A 1.3 kg battery rides on a tray under a drone, and four of these brackets (800 a year) hold the tray's two rods to the landing gear's cross rails. From the rail's axis, a level 12.7 mm tube, the rod's axis lies 33 mm higher and 23 mm along the rail, level and square to it; the rod is 7.94 mm thick and is bonded in. Each bracket carries up to two fifths of the battery, with landing shocks and engine vibration, must be able to slide along the rail before it is fixed, and gets wet with spray.

Two fifths of the battery is only about 5 N, so shape matters more than strength. The piece needs a split clamp and a bore square to it, offset both ways. Sintering PA12 makes that in one piece without tooling.

The clamp is a ring 11 mm wide with a 2.8 mm wall and a 1.2 mm slit. Its ears point down, away from the tray. One 2.9 mm tapping screw draws them shut, and until then the bracket slides along the rail.

A post 10 × 9 mm in section rises from the ring and turns into a bar 9 mm square that reaches the rod. These sections are generous, which leaves room for shocks. The rod's eye is 12.4 mm across and 12 mm long, with 0.2 mm of play for adhesive.

CAD program (build123d, mm):

```python
"""Tray crank."""

import math
from build123d import *

TAPPING_PILOT = 2.4
RAIL_D = 12.7
TRAY_CRANK = 66
TRAY_ROD = 43
TRAY_RISE = 33
TRAY_ROD_D = 7.938
COLLAR_WALL, EAR, THREAD_EAR, SLIT = 2.8, 3.5, 8.5, 1.2
CUT = Mode.SUBTRACT
FRONT = Plane.XZ


def outline(points, plane=Plane.XY):
    """A face through points (u, v), or (u, v, radius) for a round corner."""
    with BuildSketch(plane) as face:
        Polygon(*[p[:2] for p in points], align=None)
        for u, v, radius in (p for p in points if len(p) > 2):
            fillet(min(face.vertices(), key=lambda c: math.hypot(c.X - u, c.Y - v)), radius)
    return face.sketch


def prism(points, start, end, plane=Plane.XY, mode=Mode.ADD):
    """An outline, extruded along its plane's normal."""
    extrude(outline(points, plane.offset(start)), end - start, dir=plane.z_dir, mode=mode)


def turn(points, plane=Plane.XY, mode=Mode.ADD):
    """A half section (radius, height), revolved about its plane's normal."""
    revolve(outline(points, Plane(plane.origin, plane.x_dir, -plane.y_dir)), Axis(plane.origin, plane.z_dir), mode=mode)


def solid(profile):
    """A turned profile, closed on the axis."""
    return [(0, profile[0][1]), *profile, (0, profile[-1][1])]


def rod(d, start, end, mode=Mode.ADD):
    """A round boss or a drilled hole between two points."""
    way = Vector(end) - Vector(start)
    with Locations(Plane(start, z_dir=way).location):
        Cylinder(d / 2, way.length, align=(Align.CENTER, Align.CENTER, Align.MIN), mode=mode)


def collar(d, length, plane=Plane.XY):
    """A split ring about the plane's normal. Its ears point along the plane's x, and a tapping screw draws them shut."""
    ear = d / 2 + 4.5
    turn(solid([(d / 2 + COLLAR_WALL, -length / 2), (d / 2 + COLLAR_WALL, length / 2)]), plane)
    prism([(0, -SLIT / 2 - THREAD_EAR), (ear + 4, -SLIT / 2 - THREAD_EAR, 1.5), (ear + 4, SLIT / 2 + EAR, 1.5), (0, SLIT / 2 + EAR)], -4.5, 4.5, plane)
    turn(solid([(d / 2 + 0.05, -length), (d / 2 + 0.05, length)]), plane, CUT)
    prism([(0, -SLIT / 2), (ear + 5, -SLIT / 2), (ear + 5, SLIT / 2), (0, SLIT / 2)], -length, length, plane, CUT)
    rod(3.2, plane.from_local_coords((ear + 1, 0, 0)), plane.from_local_coords((ear + 1, 8, 0)), CUT)
    rod(TAPPING_PILOT, plane.from_local_coords((ear + 1, 0, 0)), plane.from_local_coords((ear + 1, -SLIT - THREAD_EAR, 0)), CUT)


EARS_DOWN = Plane((0, 0, 0), (0, 0, -1), (1, 0, 0))

reach = TRAY_CRANK - TRAY_ROD
with BuildPart() as crank:
    prism([(-5, 6), (5, 6), (5, TRAY_RISE - 4.5, 1.5), (reach, TRAY_RISE - 4.5), (reach, TRAY_RISE + 4.5), (-5, TRAY_RISE + 4.5, 3)], -4.5, 4.5, FRONT)
    rod(TRAY_ROD_D + 4.5, (reach, -6, TRAY_RISE), (reach, 6, TRAY_RISE))
    collar(RAIL_D, 11, EARS_DOWN)
    rod(TRAY_ROD_D + 0.2, (reach, -6, TRAY_RISE), (reach, 6, TRAY_RISE), CUT)

result = crank.part
```
